- A safety cabinet's main air filter rests on a sheet deck. The deck's front edge folds down into an open channel above the working opening, 1,200 mm long. This part stiffens that edge.
- Datum: x forward from the cabinet's back, h from the shell's lower edge.
- Deck: underside at h 798.5 mm; the filter opening's front edge is at x 570, and the filter's gasket presses on x 570 to 588.
- Channel: its front face meets the deck at x 628; its bottom lip has its upper face at h 738 and runs from x 614 to 638.
- Nuts of 7.9 mm diameter stand on the lip, centred on x 624.6.
- The chamber's side walls stand at 600 mm either side of the middle.
- Load: half of the 8 kg filter and half of 600 Pa on 0.41 x 1.10 m, 39 + 135 = 174 N, plus the squeeze of its foam gasket, not yet measured.
- Fumigated before filter changes. 300 a year.

Left alone, the gasket's seat is the free edge of a shelf that reaches 58 mm back from the channel's front face. If it sags, the foam loses squeeze in mid-span, where a leak would bypass the filter.

I close the channel into a box beam with one strip of 1.5 mm steel, laser-cut, bent once, welded and powder-coated with the shell.

- **Slant.** The 68 mm web rises from the lip at x 616 to the deck at x 584. Its top edge is thus directly under the gasket. A vertical web from the same place on the lip would miss the gasket by 28 mm.
- **Foot.** It lands about 3 mm behind the nuts and still on the lip, so there is metal to weld to.
- **Flange.** The top 13 mm lie flat under the deck and end 1 mm short of the filter opening.
- **Length.** At 1,200 mm it reaches both side walls and is welded to them.

CAD program (build123d, mm):

```python
"""Header web."""

from itertools import pairwise
from math import cos, radians, tan
from build123d import *

SHEET = 1.5
CHAMBER = 600
LEAN = 9
FRONT_X = 755
CEILING = 735
DECK = 800
FRAME = 20
MAIN = (450, 1140)
MAIN_X = 365


def front(h, out=0):
    """The point of the sloped front at a height, or of a plane that far out of it."""
    return FRONT_X - h * tan(radians(LEAN)) + out / cos(radians(LEAN)), h


def strip(path, width, t=SHEET, plane=Plane.XZ):
    """Adds sheet that is bent along a path, to an inside radius of one thickness. The metal lies left of the path."""
    face = [Vector(p) for p in path]
    left = [Vector(a.Y - b.Y, b.X - a.X).normalized() for a, b in pairwise(face)]
    back = [p + (m + n) * (t / (1 + m.dot(n))) for p, m, n in zip(face, left[:1] + left, left + left[-1:])]
    radii = [2 * t if m.cross(n).Z > 0 else t for m, n in pairwise(left)]
    with BuildSketch(plane) as section:
        Polygon(*face, *back[::-1], align=None)
        for corner, r in [*zip(face[1:], radii), *zip(back[1:], (3 * t - r for r in radii))]:
            fillet(section.vertices().sort_by_distance(corner)[0], r)
    extrude(section.sketch, width / 2, both=True)


seat = MAIN_X + MAIN[0] / 2 - FRAME
with BuildPart() as p:
    strip([(front(CEILING + SHEET)[0] - 21, CEILING + 2.5 * SHEET), (seat + 14, DECK - SHEET), (seat + 1, DECK - SHEET)], 2 * CHAMBER)

result = p.part
```
